A robot's first axis is driven by a 5 mm pitch HTD belt, 10 mm wide, from a 20-tooth motor pulley to a hollow reducer shaft that must turn 1.6 times slower. Design the pulley on that shaft. The shaft is 30 mm in diameter, hangs down 23 mm below a fixed bearing housing, and has a 4 mm key from 2 to 12 mm below the housing. The belt's middle runs 17 mm below the housing. The motor pulley has a flange under the belt only. Cables fill the shaft's bore, so nothing can be screwed into its end. Peak torque is about 2.1 N m at up to 3,750 rpm, and a fitter reaches the pulley from the side. Yearly need: 150.

A ratio of 1.6 to a 20-tooth pulley means 32 teeth, with a pitch diameter of 50.9 mm. The toothed face is 12 mm wide for the 10 mm belt.

With no end screw possible, an 8 mm long hub, 42 mm across, carries an M4 set screw that bears on the key. It sits above the teeth, where it can be reached from the side and where the key lies. Over the keyway the hub still has 4.3 mm of metal for the thread.

The motor pulley stops the belt from moving down, so this one has a single flange, above the belt. It stands 2.5 mm over the teeth, more than the belt's 1.7 mm back. The lower end stays open, which lets the cutter run out and the belt slip on. Overall length is 21.5 mm, 1.5 less than the shaft offers.

Belt pull is only 2.1 / 0.0255 = 82 N, so 6061 is enough. The body is turned, the teeth milled and the keyway broached.

The part in FreeCAD (millimetres):

```python
"""J1 pulley, drawn upside down: z = 0 is the hub's upper end, 1.5 mm below the bearing housing, and z runs down the shaft."""

import math

import FreeCAD as App
import Part
from FreeCAD import Vector

CLOSE = 0.02
KEY_SINK, KEY_ROOM = 0.6, 0.1  # share of a DIN 6885 key's height that lies in the shaft; room over it in the hub
CHAMFER = 0.3

# Keyed HTD pulley. From z = 0: its hub, then flange and teeth; the hub holds a set screw over the key.
pitch, teeth = 5, 32
bore, hub_d, hub, face = 30, 42, 8, 12
key, screw = 4, 4
HTD = dict(cord=0.57, root=1.6, deep=2.2, flank=6, tip=0.5, rim=1.5)

pitch_d = pitch * teeth / math.pi
d = round(pitch_d - 2 * HTD["cord"], 2)
length = hub + face + HTD["rim"]
key_top = bore / 2 + (1 - KEY_SINK) * key


def polar(r, angle):
    return Vector(r * math.cos(math.radians(angle)), r * math.sin(math.radians(angle)), 0)


def turned(profile):
    """A solid turned about Z from the corners (r, z) of its outline."""
    points = [Vector(r, 0, z) for r, z in profile]
    outline = Part.Face(Part.makePolygon(points + points[:1]))
    return outline.revolve(Vector(0, 0, 0), Vector(0, 0, 1), 360)


def htd_groove():
    """The upper half of the groove on +x: its lowest point, the two ends of its flank, the middle and the end of its tip round."""
    r = d / 2
    root = Vector(r - HTD["deep"] + HTD["root"], 0, 0)
    along, across = polar(1, HTD["flank"]), polar(1, HTD["flank"] + 90)
    start = root + across * (HTD["root"] + HTD["tip"])
    tip = start + along * (math.sqrt((r - HTD["tip"]) ** 2 - start.dot(across) ** 2) - start.dot(along))
    outward = tip * (1 / tip.Length)
    halfway = outward - across
    middle = tip + halfway * (HTD["tip"] / halfway.Length)
    return Vector(r - HTD["deep"], 0, 0), root + across * HTD["root"], tip - across * HTD["tip"], middle, outward * r


def toothed():
    bottom, foot, head, middle, edge = htd_groove()
    lower = [Vector(v.x, -v.y, 0) for v in (edge, middle, head, foot)]
    step = 360 / teeth
    next_edge = App.Rotation(Vector(0, 0, 1), step).multVec(lower[0])
    points = lower + [bottom, foot, head, middle, edge, polar(d / 2, step / 2), next_edge]
    edges = []
    for k in range(teeth):
        turn = App.Rotation(Vector(0, 0, 1), step * k)
        q = [turn.multVec(v) for v in points]
        edges += [
            Part.Arc(q[0], q[1], q[2]).toShape(),
            Part.LineSegment(q[2], q[3]).toShape(),
            Part.Arc(q[3], q[4], q[5]).toShape(),
            Part.LineSegment(q[5], q[6]).toShape(),
            Part.Arc(q[6], q[7], q[8]).toShape(),
            Part.Arc(q[8], q[9], q[10]).toShape(),
        ]
    return Part.Face(Part.Wire(edges))


# Hub and flange
rim = d / 2 + HTD["rim"] + 1
flange_top = hub + HTD["rim"]
body = turned([
    (0, 0),
    (hub_d / 2 - CHAMFER, 0),
    (hub_d / 2, CHAMFER),
    (hub_d / 2, hub),
    (rim, hub),
    (rim, flange_top),
    (0, flange_top),
])

# Teeth
toothing = toothed().extrude(Vector(0, 0, face))
toothing.translate(Vector(0, 0, flange_top))
body = body.fuse(toothing).removeSplitter()

# Bore, chamfered at both ends
bore_r = (bore + CLOSE) / 2
body = body.cut(turned([
    (0, 0),
    (bore_r + CHAMFER, 0),
    (bore_r, CHAMFER),
    (bore_r, length - CHAMFER),
    (bore_r + CHAMFER, length),
    (0, length),
]))

# Keyway
body = body.cut(Part.makeBox(key_top + KEY_ROOM, key, length, Vector(0, -key / 2, 0)))

# The thread for the set screw over the key
thread = Part.makeCylinder(screw / 2, hub_d / 2 - key_top)
thread.Placement = App.Placement(Vector(key_top, 0, hub / 2), App.Rotation(Vector(1, 1, 1), 120))
body = body.cut(thread)

result = body
Part.show(result)
```
